- Carries one phase, 577 A, down from the main isolator to eight capacitor steps of 72 A.
- Heights are from the cabinet's underside.
- Top: an isolator terminal, 38.1 mm wide, laps the bar's front from 1016 up, with one M12 bolt at 1036. The isolator's housing starts at 1058.
- Supports: insulators with M8 threads behind the bar at 112.5, 362.5, 612.5 and 862.5. At each, an insulating comb grips the bar from the front in a groove 38.3 wide and 6 deep.
- Step cables, M8 lugs: 223.8 and 250.8, repeated three times at 250 pitch.
- Control supply, M6 lug: 945, on two of the three phases.
- All joints are made and undone from the front.
- Phases stand at 70 pitch. A 25 kA fault peaks at 52.5 kA.
- Air around it up to 55 °C. 1,800 a year.

Copper bar of 38.1 × 9.5 mm matches the isolator terminal and slips into the combs with 0.2 mm of play. It is sawn to 968.5 mm, drilled and tinned; nothing needs bending.

The smallest section that carries the full current is beside the uppermost step hole: (38.1 − 10.5) × 9.5 = 263 mm², or 2.2 A/mm².

In a fault the phases push each other with 2×10⁻⁷ × 52,500² / 0.07 = 7.9 kN/m. The bar takes this across its width, where it is stiff. As a simple span of 250 mm it sees about 27 MPa.

Lug and terminal holes are sized for pressed-in nuts: 17 mm for M12, 10.5 for M8 and 8.7 for M6. The back of the bar is out of reach, and a loose nut there could fall among live parts. Support holes are plain 9 mm.

Every bar gets the control hole, though one phase leaves it unused, so all three are interchangeable.

The model, in build123d:

```python
"""Busbar. y is the height above the floor"""

import math
from build123d import *

RACK = 1.9
CLEAR = {3: 3.4, 4: 4.5, 5: 5.5, 6: 6.6, 8: 9, 10: 11, 12: 13.5}  # clearance holes
CLINCH_HOLE = {4: 5.4, 6: 8.7, 8: 10.5, 10: 14, 12: 17}
RUNNER_H = 30
RUNNER_Z = [50 + 250 * k for k in range(4)]
RAIL_Z = [z + 62.5 for z in RUNNER_Z]
BAR_W = 38.1
BAR_T = 9.525
BAR_END = 20  # DIN 43673 form 1: one hole, so far from the end
TAP_UP, CONTROL_TAP_Z = (185, 212), 945  # bolts for the left and right step, above the tray; bolts for the control supply
TRAY_Z = [z - RUNNER_H / 2 + 2 * RACK for z in RUNNER_Z]
SWITCH_Z = 1118
TERMINAL_END = 102
TERMINAL_BOLT = TERMINAL_END - BAR_END
BAR_Z = (RAIL_Z[0] - 25, SWITCH_Z - TERMINAL_BOLT + BAR_END)
ADD, CUT = Mode.ADD, Mode.SUBTRACT
X, Y, Z = Vector(1, 0, 0), Vector(0, 1, 0), Vector(0, 0, 1)


def across(axis, at):
    """The sketch plane square to an axis; its coordinates are (y, z), (x, z) or (x, y)."""
    return {"X": Plane.YZ.offset(at), "Y": Plane.XZ.offset(-at), "Z": Plane.XY.offset(at)}[axis]


def push(sketch, axis, start, end, mode=ADD, taper=0):
    """Extrudes a sketch from start to end; a positive taper narrows it on the way."""
    way = {"X": X, "Y": Y, "Z": Z}[axis] * math.copysign(1, end - start)
    extrude([f if f.normal_at().dot(way) > 0 else -f for f in sketch.faces()], abs(end - start), dir=way, taper=taper, mode=mode)


def rounds(points, d, start, end, axis="Z", mode=ADD, taper=0):
    with BuildSketch(across(axis, start)) as circles:
        with Locations(*points):
            Circle(d / 2)
    push(circles.sketch, axis, start, end, mode, taper)


def holes(points, d, start, end, axis="Z", taper=0):
    rounds(points, d, start, end, axis, CUT, taper)


def pads(points, w, h, start, end, axis="Z", mode=ADD, r=0, taper=0):
    with BuildSketch(across(axis, start)) as shapes:
        with Locations(*points):
            RectangleRounded(w, h, r) if r else Rectangle(w, h)
    push(shapes.sketch, axis, start, end, mode, taper)


def block(x0, x1, y0, y1, z0, z1, mode=ADD):
    pads([((x0 + x1) / 2, (y0 + y1) / 2)], abs(x1 - x0), abs(y1 - y0), z0, z1, mode=mode)


def tap_heights():
    return [z + up for z in TRAY_Z for up in TAP_UP]


def busbar_holes():
    """The joints have clinch nuts, so that they are undone from the front."""
    return {CLINCH_HOLE[6]: [CONTROL_TAP_Z], CLEAR[8]: RAIL_Z, CLINCH_HOLE[8]: tap_heights(), CLINCH_HOLE[12]: [BAR_Z[1] - BAR_END]}


with BuildPart() as bar:
    block(-BAR_W / 2, BAR_W / 2, *BAR_Z, -BAR_T, 0)
    for d, heights in busbar_holes().items():
        holes([(0, z) for z in heights], d, -BAR_T, 0)

result = bar.part
```
